On the roof of a racing drone sits a 35 g action camera, and this part is its foot. The camera has the standard pair of lugs: 3 mm thick, 3.2 mm apart, with 15 mm round ends and an M5 cross screw. The pilot sets the tilt anywhere from level to 45 degrees up and tightens the screw by hand, to 0.5 N m at most.

The screw is an M5 x 20 with a 10 mm washer under its head. It runs into a thin nut, 8 mm across flats, that must stay in the part when the screw is out.

The roof is flat. Four M2.5 x 8 screws hold the part there, on a rectangle 25 mm long and 24.6 mm wide, and must reach 5.4 mm below the roof's upper face. In a pull-up the camera presses with 2.1 N. It should be shielded from vibration. 500 a year; moulds with one side core.

Soft prongs damp vibration and close on the lugs when the screw is drawn up, so the part is moulded in TPU. Three prongs stand on one base: 3 mm in the middle, 4.1 mm outside, with 3.2 mm gaps for the lugs.

The nut decides the outer prongs. At 0.5 N m the screw pulls about 500 N. A pocket 1.7 mm deep leaves 2.4 mm under the nut. The camera's lug backs this floor, so it is squeezed, not sheared: over the nut's hexagon less the 5.4 mm bore, with 500 / (55.4 - 22.9) = 15 MPa. The TPU gives under that and the nut sinks in somewhat, but the lug keeps it from pulling through. Once the TPU has settled, the pilot draws the screw up again. The pocket is 7.7 mm across flats and stretches round the 8 mm nut, so the nut stays in.

The screw axis is 8.5 mm above the roof. Round it the gaps' floors have a 7.7 mm radius, which clears the 7.5 mm lugs, and then rise at 45 degrees for the tilt. The base is 2.6 mm thick, so the M2.5 x 8 screws reach as deep as asked. One side core forms nut pocket and bore; walls have 0.6 degrees of draft.

CAD program (FreeCAD, mm):

```python
"""Action camera mount."""

import math

import FreeCAD as App
import Part
from FreeCAD import Vector

LEAD_IN = 0.3
DRAFT = 0.6  # degrees, on the upright walls of the TPU pieces
M25_CLEAR = 2.7
M5_CLEAR = 5.4
CAMERA_W = 20  # the drone's own flight camera, held between two metal sides under the roof
INSERT_PROUD = 0.2  # room between the flight camera and each side
CAGE_T = 4.2  # thickness of the sides, whose middle takes the roof screws
CAGE_Y = (CAMERA_W + CAGE_T) / 2 + INSERT_PROUD
MOUNT_SCREW_PITCH = 25
MOUNT_BASE_T = 2.6
MOUNT_BASE_QUARTER = [(12, 7.6), (16, 9.8), (16, 14.5), (8, 14.5), (6, 12.5)]
MOUNT_AXIS_H = 8.5
PRONG_R = 7.5
PRONG_FOOT = 17.8
PRONG_EDGE_R = 0.7
PRONG_BLEND_R = 1
PRONGS_W = 17.6
MIDDLE_PRONG_T = 3
PRONG_GAP = 3.2
LUG_ROOM_R = 7.7
MOUNT_TILT = 45
NUT_POCKET_AF, NUT_POCKET_DEPTH = 7.7, 1.7  # stretches round the nut


def mirrored(corners):
    """The same corners on the right side, in the opposite order."""
    return [(x, -y) for x, y in reversed(corners)]


def polar(centre, radius, angle):
    """A point round the centre, in the XZ plane."""
    return centre + Vector(math.cos(math.radians(angle)), 0, math.sin(math.radians(angle))) * radius


def tapered(corners, height):
    """A plate on counterclockwise corners, its walls leaning in by the draft, with a cone in each inner corner."""
    inset = height * math.tan(math.radians(DRAFT))
    up = Vector(0, 0, height)
    points = [Vector(x, y, 0) for x, y in corners]
    count = len(points)
    normals = []  # of the wall after each corner, pointing inwards
    for i in range(count):
        along = (points[(i + 1) % count] - points[i]).normalize()
        normals.append(Vector(-along.y, along.x, 0))

    faces = [Part.Face(Part.makePolygon(points + points[:1]))]
    tops = []  # where the wall before and the wall after each corner end
    arcs = []
    for i, point in enumerate(points):
        before, after = normals[i - 1], normals[i]
        if before.cross(after).z > 0:
            top = point + up + (before + after) * (inset / (1 + before.dot(after)))
            tops.append((top, top))
            arcs.append(None)
        else:
            start = point + up + before * inset
            end = point + up + after * inset
            middle = point + up + (before + after).normalize() * inset
            tops.append((start, end))
            arcs.append(Part.Arc(start, middle, end).toShape())
            angle = math.degrees(before.getAngle(after))
            faces.append(Part.makeLine(point, start).revolve(point, Vector(0, 0, -1), angle))

    outline = []
    for i in range(count):
        j = (i + 1) % count
        start, end = tops[i][1], tops[j][0]
        faces.append(Part.Face(Part.makePolygon([points[i], points[j], end, start, points[i]])))
        if arcs[i]:
            outline.append(arcs[i])
        outline.append(Part.makeLine(start, end))
    faces.append(Part.Face(Part.Wire(outline)))
    return Part.makeSolid(Part.makeShell(faces))


def drafted(profile, width, angle):
    """An XZ profile extruded both ways, as wide as given at the axis height, with its ends leaning in by the angle."""
    reach = 2 * PRONG_FOOT
    lean = reach * math.tan(math.radians(angle))
    low, high = MOUNT_AXIS_H - reach, MOUNT_AXIS_H + reach
    section = Part.makePolygon([
        Vector(-reach, -width / 2 - lean, low),
        Vector(-reach, width / 2 + lean, low),
        Vector(-reach, width / 2 - lean, high),
        Vector(-reach, -width / 2 + lean, high),
        Vector(-reach, -width / 2 - lean, low),
    ])
    walls = Part.Face(section).extrude(Vector(2 * reach, 0, 0))
    prism = Part.Face(profile).translated(Vector(0, -width, 0)).extrude(Vector(0, 2 * width, 0))
    return prism.common(walls).Solids[0]


def nut_pocket():
    """The room of the clamp nut in the right prong, with a lead-in."""
    sections = []
    for depth, flare in ((NUT_POCKET_DEPTH, 0), (LEAD_IN, 0), (-LEAD_IN, 2 * LEAD_IN)):
        centre = Vector(0, depth - PRONGS_W / 2, MOUNT_AXIS_H)
        radius = (NUT_POCKET_AF / 2 + flare) / math.cos(math.radians(30))
        corners = [polar(centre, radius, 90 + 60 * i) for i in range(6)]
        sections.append(Part.makePolygon(corners + corners[:1]))
    return Part.makeLoft(sections, True, True)


quarter = MOUNT_BASE_QUARTER
axis = Vector(0, 0, MOUNT_AXIS_H)
foot = Vector(PRONG_FOOT / 2, 0, MOUNT_BASE_T) - axis
tangent = math.degrees(math.atan2(foot.z, foot.x) + math.acos(PRONG_R / foot.Length))
shoulders = [polar(axis, PRONG_R, angle) for angle in (tangent, 180 - tangent)]

profile = Part.Wire([
    *Part.makePolygon([
        shoulders[1],
        Vector(-PRONG_FOOT / 2, 0, MOUNT_BASE_T),
        Vector(PRONG_FOOT / 2, 0, MOUNT_BASE_T),
        shoulders[0],
    ]).Edges,
    Part.Arc(shoulders[0], polar(axis, PRONG_R, 90), shoulders[1]).toShape(),
])
mount = drafted(profile, PRONGS_W, DRAFT)
mount = mount.makeFillet(PRONG_EDGE_R, [
    edge for edge in mount.Edges
    if abs(edge.CenterOfMass.y) > PRONGS_W / 4 and edge.CenterOfMass.z > MOUNT_BASE_T + 1
])

half = quarter + [(-x, y) for x, y in reversed(quarter)]
mount = mount.fuse(tapered(half + mirrored(half), MOUNT_BASE_T)).removeSplitter()
# The prongs' outline on the base
mount = mount.makeFillet(PRONG_BLEND_R, [
    edge for edge in mount.Edges
    if abs(edge.CenterOfMass.z - MOUNT_BASE_T) < 0.01
    and abs(edge.CenterOfMass.x) < PRONG_FOOT / 2 + 1
    and abs(edge.CenterOfMass.y) < PRONGS_W / 2 + 1
])

# The gaps' floors let the camera's lugs tilt both ways
floor = Vector(0, 0, MOUNT_AXIS_H - LUG_ROOM_R / math.cos(math.radians(MOUNT_TILT)))
left = polar(axis, LUG_ROOM_R, 270 - MOUNT_TILT)
right = polar(axis, LUG_ROOM_R, MOUNT_TILT - 90)
profile = Part.Wire([
    Part.Arc(left, polar(axis, LUG_ROOM_R, -90), right).toShape(),
    *Part.makePolygon([
        right,
        polar(floor, 2 * PRONG_FOOT, MOUNT_TILT),
        polar(floor, 2 * PRONG_FOOT, 180 - MOUNT_TILT),
        left,
    ]).Edges,
])
gap = drafted(profile, PRONG_GAP, -DRAFT)
for side in (-1, 1):
    mount = mount.cut(gap.translated(Vector(0, side * (MIDDLE_PRONG_T + PRONG_GAP) / 2, 0)))

mount = mount.cut(nut_pocket())
mount = mount.cut(Part.makeCylinder(M5_CLEAR / 2, 2 * PRONGS_W, axis - Vector(0, PRONGS_W, 0), Vector(0, 1, 0)))
for x in (-MOUNT_SCREW_PITCH / 2, MOUNT_SCREW_PITCH / 2):
    for y in (-CAGE_Y, CAGE_Y):
        mount = mount.cut(Part.makeCylinder(M25_CLEAR / 2, MOUNT_BASE_T + 2, Vector(x, y, -1)))

result = mount
Part.show(result)
```
